- Carries an undriven crane wheel and turns with it in two bearings. The same axle serves bridge and trolley.
- All positions are from the wheel's middle plane.
- Wheel: bore 45.05 mm, hub faces at ±62 mm, with a keyway for a 14 × 9 mm key.
- Bearings: bore 45 mm, from 62 to 90 mm on each side. Their inner rings must not creep outward.
- Closing caps start at ±98 mm.
- Wheel load is up to 23 kN, turning at up to 76 rpm.
- The wheel must slide on by hand; the bearings are pressed.
- Yearly need: 48.

This is a rotating shaft in bending, so every point of its surface sees the load reverse. If the wheel bore only at its middle, the moment would be 11.5 kN × 76 mm = 874 Nm. At the keyway, 45 mm leaves a modulus of about 7,600 mm³, or 115 MPa. I choose 42CrMo4 for its fatigue strength at that notch.

The axle is turned at 45.02 mm over wheel and bearings alike: a press fit for the rings, yet 0.03 mm loose in the wheel. Circlip grooves at ±90 mm hold the bearings against the hub. They lie outside the bearings, where there is no bending. The ends stop at ±97 mm, 1 mm short of the caps. A 70 mm keyway is milled at the middle.

The model, in CadQuery:

```python
"""Idle axle."""

import cadquery as cq

BOTH = (-1, 1)
KEY = (14, 9, 5.5)  # DIN 6885: width, height, depth in the shaft
CIRCLIP = (42.5, 1.75)  # DIN 471: groove, thickness
PRESS = 0.02
SLIP = 0.03
AXLE_D, AXLE_END, AXLE_KEY_L = 45, 7, 70
BEARING = (AXLE_D, 85, 28)
CHEEK_OUT = 80
SPIGOT_L = 18
BEARING_OUT = BEARING[2] - SPIGOT_L  # the bearing's outer face, from the cheek's


def key_seat(d, z, length):
    """A round-ended keyway on a shaft's +x side."""
    width, height, depth = KEY
    return (
        cq.Workplane("YZ", origin=(d / 2 - depth, 0, z))
        .slot2D(length, width, 90)
        .extrude(height)
    )


def clip_groove(d, z, way=1):
    """A circlip's groove, from the face z that the clip holds."""
    root, thickness = CIRCLIP
    return (
        cq.Workplane("XY", origin=(0, 0, z))
        .circle(d)
        .circle(root / 2)
        .extrude(way * (thickness + 0.1))
    )


def make_idle_axle():
    clip = CHEEK_OUT + BEARING_OUT
    end = clip + AXLE_END
    seat_r, end_r = (AXLE_D + PRESS) / 2, (AXLE_D - SLIP) / 2
    piece = (
        cq.Workplane("XZ")
        .polyline([
            (0, -end),
            (end_r, -end),
            (end_r, -clip - 1),
            (seat_r, -clip - 1),
            (seat_r, clip + 1),
            (end_r, clip + 1),
            (end_r, end),
            (0, end),
        ])
        .close()
        .revolve(360, (0, 0, 0), (0, 1, 0))
        .faces("<Z or >Z")
        .edges()
        .chamfer(1)
    )
    for s in BOTH:
        piece = piece.cut(clip_groove(AXLE_D, s * clip, s))
    return piece.cut(key_seat(AXLE_D, 0, AXLE_KEY_L))


result = make_idle_axle()
```
